- The long arm of a swinging boom that holds a water hose clear of a robot's brushes.
- Distances count from the swivel's axis, along the arm.
- Inner end: slides over a hub 28.575 mm square, which reaches to 115. An M6 screw from above at 95.
- Outer end: takes a square plug of the same width, from 521 to 565, with an M6 screw from above at 543. The hose coupling ends at 785.
- A 12 mm hose comes from a valve above the hub. It dips into the arm at 16 degrees, crossing its top at about 268, and runs on inside.
- Load: 50 N at 785, any direction.
- The arm swings close over other parts, so it may sag only a few millimetres.
- Outdoors, 300 a year.

Hub and plug are square, so a square tube keeps the boom from twisting with one screw at each end. Stock 6061-T6 tube, 31.75 mm with a 1.4 mm wall, leaves 28.95 mm inside. It is sawn to 540 mm, from 25 to 565.

At the hub's nose, 50 N x 670 mm = 33.5 N m gives 20 MPa. The tube's own bending lets the tip sag by about 3 mm.

The hose needs a long opening, as a 12 mm hose at 16 degrees cuts the wall over 12 / sin 16° = 44 mm, and it bends there too. I make the slot 76 x 15 mm, which also leaves room for a rubber edging round the hose. It goes only through the top wall. The stress at its inner end is about 24 MPa, the highest in the tube and still low.

Two 6.6 mm holes, also in the top wall only, take the M6 screws. All the cuts are then made from one side.

CAD program (OpenSCAD, mm):

```openscad
// Boom tube.

$fn = 96;

CLEAR_6 = 6.6;
BOOM_SQ = 31.75;
BOOM_WALL = 1.4;
BOOM_FROM = 25;
BOOM_TO = 565;
HOSE_SLOT = [268, 76, 15];  // x of the centre, overall length, width
HUB_SCREW = 95;
TIP_PLUG = 44;
TIP_SCREW = BOOM_TO - TIP_PLUG / 2;

module tube_profile() {
    difference() {
        offset(r = BOOM_WALL)
            square(BOOM_SQ - 2 * BOOM_WALL, center = true);
        square(BOOM_SQ - 2 * BOOM_WALL, center = true);
    }
}

module slot(length, width) {
    hull()
        for (side = [-1, 1])
            translate([side * (length - width) / 2, 0])
                circle(d = width);
}

difference() {
    translate([BOOM_FROM, 0, 0])
        rotate([90, 0, 90])
            linear_extrude(height = BOOM_TO - BOOM_FROM)
                tube_profile();

    // hose slot and screw holes, through the top wall only
    linear_extrude(height = BOOM_SQ) {
        translate([HOSE_SLOT[0], 0])
            slot(HOSE_SLOT[1], HOSE_SLOT[2]);
        for (x = [HUB_SCREW, TIP_SCREW])
            translate([x, 0])
                circle(d = CLEAR_6);
    }
}
```
